The body of a two-finger robot gripper holds its drive and all fixed pivots. Axis z rises from the tool face; the fingers open along y. A 70.9 mm mounting disc ends at z = 10, with four M4 threads on a 64 mm circle, 35° either side of the y axis. Above it go a 54 mm circuit board at z = 28 and a 32 mm motor, hung from a steel bridge 68.4 × 10.5 mm that reaches z = 44.5.

An 18 mm worm runs up the axis. Its bearing, 17 mm across, fills z = 74 to 83 and pushes 920 N either way; a screwed plate closes it at z = 87. M3 screws hold the board at x = ±22, the bridge from both faces at y = ±30, z = 41, and the plate at y = ±11. Two cranks, 10 mm thick, turn on 5 mm pins at y = ±30.5, z = 56, and reach the worm. Two forked links, 29.5 mm between their cheeks, turn at y = ±12.7, z = 62.5, each with two torsion springs of 9.8 mm mean diameter and 1 mm wire. Stay within 80 mm diameter. 3,000 a year.

Drive and pivots must line up, so one piece holds them all. It is milled from 6061 after turning the round parts, then black anodised.

The lower end is a 75 mm drum with a 56 mm bore for motor and board. Above it the body narrows to a slab 28.4 mm thick, which fits between the links' cheeks with 0.55 mm a side for their bearings. A slot 10.6 mm wide takes the motor's bridge, and a window of the same width lets the cranks in to the worm.

The worm's bearing rests on a shoulder 4 mm thick. The window cuts away about half of that ring and leaves 29 mm² under the bearing's chamfered edge, so 920 N gives 32 MPa, still low for this alloy. The plate takes the push the other way.

The crank pins are held on both sides of the window. Round each link pivot a groove 5.4 mm deep sinks a spring into either face, on a 7.8 mm boss.

The model, in build123d:

```python
"""Gripper body."""

from functools import cache
from math import atan2, degrees, dist
from build123d import *

PITCH = {3: 0.5, 4: 0.7, 5: 0.8, 6: 1, 8: 1.25}
CLEARANCE = {3: 3.4, 4: 4.5, 5: 5.5, 6: 6.6, 8: 8.5}
LEAD_IN = 0.4
DOWEL_SEAT = {3: 2.99, 5: 4.98, 6: 5.98, 8: 7.97}  # reamers that make an m6 pin or bush tight
BOARD_BOSS = 2
BOARD_BOSS_R = 22
CRANK_PIVOT = (30.5, 56)
ROOT_PIVOT, TIP_PIVOT = (12.7, 62.5), (50.2, 105.5)
COUPLING_R, COUPLING_SHOWN, COUPLING_THICK = 35.5, 3.5, 10
BODY_R, BODY_ROUND, BODY_THICK, BODY_WIDE, BODY_SIDE, PALM_Z, PALM_WIDE = 37.5, 38, 28.4, 73, 77, 87, 30
BODY_EDGE, BODY_BLEND = 8, 5.2
BODY_BORE_R, BODY_FLOOR, SLOT_WIDE, SLOT_LONG, SLOT_FLOOR, WINDOW_Z, WORM_ROOM = 28, 30, 10.6, 68.6, 78, 46, 19
BODY_BOLT_R, BODY_BOLT_ANGLES, BODY_BOLT_SEAT = 32, (55, 125, 235, 305), 33
BODY_COUNTERBORE = 7.6
MOUNT_SCREW, MOUNT_SCREW_SEAT = (30, 41), 9
PALM_SCREW = 11
WORM_BEARING, WORM_BEARING_Z = (6, 17, 9), 74  # a double row 30/6 takes the worm's 920 N both ways
SEAT_SHOULDER_R = 7
SEAT_SHOULDER = 4
PIVOT = 5
SPRING_R = 4.9
SPRING_POCKET = 5.4
SPRING_GROOVE = 2
SPRING_TANG, TANG_SLOT = 2, (1.2, 2.5)  # how far a tang stands out of the groove; the cheek's open slot: wide, deep
UP = (Align.CENTER, Align.CENTER, Align.MIN)
DOWN = (Align.CENTER, Align.CENTER, Align.MAX)


def around(r, angles, z=0):
    return [Rot(0, 0, angle) * Pos(r, 0, z) for angle in angles]


def half_section(*corners):
    """The outline of a turned piece through (r, z) corners; a third number chamfers that corner."""
    points = []
    for before, corner, after in zip(corners[-1:] + corners[:-1], corners, corners[1:] + corners[:1]):
        here = Vector(corner[:2])
        points += [here + (Vector(p[:2]) - here).normalized() * corner[2] for p in (before, after)] if corner[2:] else [here]
    with BuildSketch(Plane.XZ) as outline:
        Polygon(*points, align=None)
    return outline.sketch


@cache
def make_ring(inner_r, outer_r, high):
    with BuildPart() as ring:
        Cylinder(outer_r, high, align=UP)
        Hole(inner_r)
    return ring.part


@cache
def tapped(thread, depth):
    """A blind tapped hole from z = 0 down, drilled two pitches deeper than its thread."""
    with BuildPart() as hole:
        Cylinder(thread / 2, depth, align=DOWN)
        Cylinder((thread - PITCH[thread]) / 2, depth + 2 * PITCH[thread], align=DOWN)
    return hole.part


def spring_seat(side, face):
    """Under a cheek of an inner link: the floor of a spring's groove round the boss of the pivot, looking out, with x away from the link."""
    hand = side * face
    return (Rot(0, 0, 90 - 90 * face) * Pos(BODY_THICK / 2 - SPRING_POCKET, hand * ROOT_PIVOT[0], ROOT_PIVOT[1]) * Plane.YZ.location
            * Rot(0, 0, 270 - hand * (90 - bearing_of(ROOT_PIVOT, TIP_PIVOT))))


def gripper_shell():
    """The outside of the gripper's body: a drum, and a rounded slab that narrows to the palm."""
    half = BODY_WIDE / 2
    with BuildPart() as shell:
        with BuildSketch(Plane.YZ) as outline:
            tip = PALM_Z + (PALM_Z - BODY_SIDE) * (PALM_WIDE / 2 + 2) / (half - PALM_WIDE / 2 - 2)
            Polygon((-half, BODY_FLOOR), (half, BODY_FLOOR), (half, BODY_SIDE), (0, tip), (-half, BODY_SIDE), align=None)
            fillet([v for v in outline.vertices() if v.Y > BODY_ROUND], 10)
        extrude(amount=BODY_THICK / 2, both=True)
        fillet([e for e in shell.edges() if abs(e.center().X) > 1 and e.center().Z > BODY_ROUND], BODY_EDGE)
        split(bisect_by=Plane.XY.offset(PALM_Z), keep=Keep.BOTTOM)
        with BuildSketch(Plane.XZ) as drum:
            Polygon((0, COUPLING_SHOWN), (BODY_R - 1, COUPLING_SHOWN), (BODY_R, COUPLING_SHOWN + 1), (BODY_R, BODY_ROUND), (0, BODY_ROUND), align=None)
            fillet(drum.vertices().group_by(Axis.X)[-1].sort_by(Axis.Y)[-1], 5)
        revolve(axis=Axis.Z)
        fillet([e for e in shell.edges(Select.NEW) if e.center().Z > BODY_FLOOR + 2], BODY_BLEND)
    return shell.part


def mount_screw_seats():
    return [Pos(face * MOUNT_SCREW_SEAT, side * MOUNT_SCREW[0], MOUNT_SCREW[1]) * Rot(0, face * 90, 0) for face in (1, -1) for side in (1, -1)]


def bearing_of(a, b):
    return degrees(atan2(b[1] - a[1], b[0] - a[0]))


with BuildPart() as body:
    add(gripper_shell())
    revolve(half_section(
        (0, 0), (COUPLING_R, 0), (COUPLING_R, COUPLING_THICK), (BODY_BORE_R, COUPLING_THICK, LEAD_IN), (BODY_BORE_R, BODY_FLOOR),
        (WORM_ROOM / 2, BODY_FLOOR), (WORM_ROOM / 2, WORM_BEARING_Z - SEAT_SHOULDER), (SEAT_SHOULDER_R, WORM_BEARING_Z - SEAT_SHOULDER),
        (SEAT_SHOULDER_R, WORM_BEARING_Z), (WORM_BEARING[1] / 2, WORM_BEARING_Z), (WORM_BEARING[1] / 2, PALM_Z - LEAD_IN),
        (WORM_BEARING[1] / 2 + LEAD_IN, PALM_Z), (0, PALM_Z)), Axis.Z, mode=Mode.SUBTRACT)
    with BuildSketch(Plane.XY.offset(BODY_FLOOR)) as ledges:  # of the board
        Circle(BODY_BORE_R + 6)
        Circle(BODY_BORE_R, mode=Mode.SUBTRACT)
        with PolarLocations(BOARD_BOSS_R + 4, 2):
            SlotCenterToCenter(8, 6)
        fillet([v for v in ledges.vertices() if abs(dist((v.X, v.Y), (0, 0)) - BODY_BORE_R) < 0.01], 2.2)
    extrude(amount=-BOARD_BOSS)
    with Locations([p * Rot(180, 0, 0) for p in around(BOARD_BOSS_R, (0, 180), BODY_FLOOR - BOARD_BOSS)]):
        add(tapped(3, 5), mode=Mode.SUBTRACT)
    with BuildSketch():  # slot for the motor mount
        SlotOverall(SLOT_LONG, SLOT_WIDE, rotation=90)
    extrude(amount=WINDOW_Z + 4, mode=Mode.SUBTRACT)
    with BuildSketch(Plane.XZ):  # windows of the cranks
        with Locations((0, (WINDOW_Z + SLOT_FLOOR) / 2)):
            RectangleRounded(SLOT_WIDE, SLOT_FLOOR - WINDOW_Z, 3.2)
    extrude(amount=BODY_R, both=True, mode=Mode.SUBTRACT)
    with Locations(around(BODY_BOLT_R, BODY_BOLT_ANGLES, BODY_BOLT_SEAT)):
        Cylinder(CLEARANCE[4] / 2, BODY_BOLT_SEAT, align=DOWN, mode=Mode.SUBTRACT)
        Cylinder(BODY_COUNTERBORE / 2, 12, align=UP, mode=Mode.SUBTRACT)
    for side in (1, -1):
        with Locations(Plane.YZ.offset(BODY_THICK / 2)):
            with Locations((side * CRANK_PIVOT[0], CRANK_PIVOT[1])):  # blind, from the +x face
                Cylinder(DOWEL_SEAT[PIVOT] / 2, BODY_THICK / 2 + 10.5, align=DOWN, mode=Mode.SUBTRACT)
            with Locations((side * ROOT_PIVOT[0], ROOT_PIVOT[1])):
                Cylinder(DOWEL_SEAT[PIVOT] / 2, BODY_THICK, align=DOWN, mode=Mode.SUBTRACT)
        with Locations(spring_seat(side, 1), spring_seat(side, -1)):
            add(make_ring(SPRING_R - SPRING_GROOVE / 2, SPRING_R + SPRING_GROOVE / 2, SPRING_POCKET), mode=Mode.SUBTRACT)
            with Locations((SPRING_R, 0)):
                Cylinder(TANG_SLOT[0] / 2, SPRING_TANG + 0.2, align=DOWN, mode=Mode.SUBTRACT)
        with Locations((0, side * PALM_SCREW, PALM_Z)):
            Cylinder(1.5, PALM_Z - SLOT_FLOOR, align=DOWN, mode=Mode.SUBTRACT)
    with Locations(mount_screw_seats()):
        Cylinder(CLEARANCE[3] / 2, MOUNT_SCREW_SEAT, align=DOWN, mode=Mode.SUBTRACT)
        Cylinder(3, 20, align=UP, mode=Mode.SUBTRACT)

result = body.part
```
